Design the endless track for a 33.5 kg skid-steered robot that patrols asphalt, gravel and grass. It runs round two wheels of 74 mm radius, 520 mm apart. Each wheel is a pair of discs with 46 mm between their rims, and 24 teeth a disc, 8 mm deep, reach into that gap. The teeth mesh at a 20 mm pitch on a radius of 76.4 mm. Two grooved rollers between the wheels also leave 46 mm free in the middle, 12 mm deep. The drive pulls with up to 240 N, and the idler can take up a loop 1 % too long. The gap between the discs is centred 45 mm from the hull's flat side. We need 200 a year.

The wheels fix the loop: 2 x 520 + 24 x 20 = 1,520 mm, or 76 lugs. Rubber alone would stretch and climb the teeth, so a polyester ply 64 mm wide and 1 mm thick lies on the pitch line, 2.4 mm above the inner face. At 50 N/mm, the 240 N pull stretches the loop by about 0.3 %.

The track is 70 mm wide, which leaves 3 mm of rubber over each edge of the ply. The lugs are 44 mm wide, so they run between the rims with 1 mm a side and guide the track; they are 5 mm high. The carcass is 7 mm thick, with a 4 mm cleat over every second lug. It is moulded in natural rubber round the ply. Small cured strips between the lugs hold the ply off the drum, so no pin hole reaches the cords.

CAD program (CadQuery, mm):

```python
"""Track. Endless rubber track, cured round its cord ply.

The origin lies midway between the wheels' axles and in the middle of the track's width, 45 mm from the hull's flat side; z runs along the axles.
"""

import math
import cadquery as cq

AXLE_Y = 260
TRACK_W = 70
WHEEL_R, CARCASS, CLEAT_H = 74, 7, 4
TRACK_PITCH, WHEEL_TEETH = 20, 24
LUG_W, LUG_H = 44, 5
CORD_R, CORD_W, CORD_T = TRACK_PITCH * WHEEL_TEETH / (2 * math.pi), TRACK_W - 6, 1  # the cord ply lies on the pitch line, with rubber over both edges
PLY_STRIP, PLY_STRIP_EVERY = 3, 2  # cured rubber strips across the ply, between the lugs, hold it off the mould's drum, which has a pocket for each lug, and fuse into the track
TRACK_LUGS = 4 * AXLE_Y // TRACK_PITCH + WHEEL_TEETH


def track_place(s):
    """The place at s along the cord line, clockwise from the top of the idler: origin on the inner face, y outward."""
    run = 2 * AXLE_Y
    half, s = divmod(s, run + TRACK_PITCH * WHEEL_TEETH / 2)
    return (
        cq.Location((0, 0, 0), (0, 0, 1), 180 * half)
        * cq.Location((min(s, run) - AXLE_Y, 0, 0), (0, 0, 1), -math.degrees(max(s - run, 0) / CORD_R))
        * cq.Location((0, WHEEL_R, 0))
    )


def along_track(body, places):
    """Copies of the body at the places s along the cord line."""
    return cq.Workplane("XY").pushPoints([track_place(s) for s in places]).eachpoint(body.val())


def belt(inner_r, outer_r, width):
    """A plain belt round both wheels."""
    return (
        cq.Workplane("XY")
        .slot2D(2 * AXLE_Y + 2 * outer_r, 2 * outer_r)
        .slot2D(2 * AXLE_Y + 2 * inner_r, 2 * inner_r)
        .extrude(width / 2, both=True)
    )


def make_track_cord():
    strip = cq.Workplane("XY").box(PLY_STRIP, 2 * (CORD_R - WHEEL_R), LUG_W - 4)
    strips = along_track(strip, [(k + 0.5) * TRACK_PITCH for k in range(0, TRACK_LUGS, PLY_STRIP_EVERY)])
    return belt(CORD_R - CORD_T / 2, CORD_R + CORD_T / 2, CORD_W).union(strips)


def track_body():
    cleat = (
        cq.Workplane("XY")
        .polyline([(-5, CARCASS - 1), (5, CARCASS - 1), (3, CARCASS + CLEAT_H), (-3, CARCASS + CLEAT_H)])
        .close()
        .extrude(TRACK_W / 2, both=True)
    )
    lug = (
        cq.Workplane("XY")
        .polyline([(-6.2, -LUG_H), (6.2, -LUG_H), (7.8, 1), (-7.8, 1)])
        .close()
        .extrude(LUG_W / 2, both=True)
    )
    return (
        belt(WHEEL_R, WHEEL_R + CARCASS, TRACK_W)
        .union(along_track(cleat, [k * TRACK_PITCH for k in range(0, TRACK_LUGS, 2)]))
        .union(along_track(lug, [k * TRACK_PITCH for k in range(TRACK_LUGS)]))
    )


result = track_body().cut(make_track_cord())
```
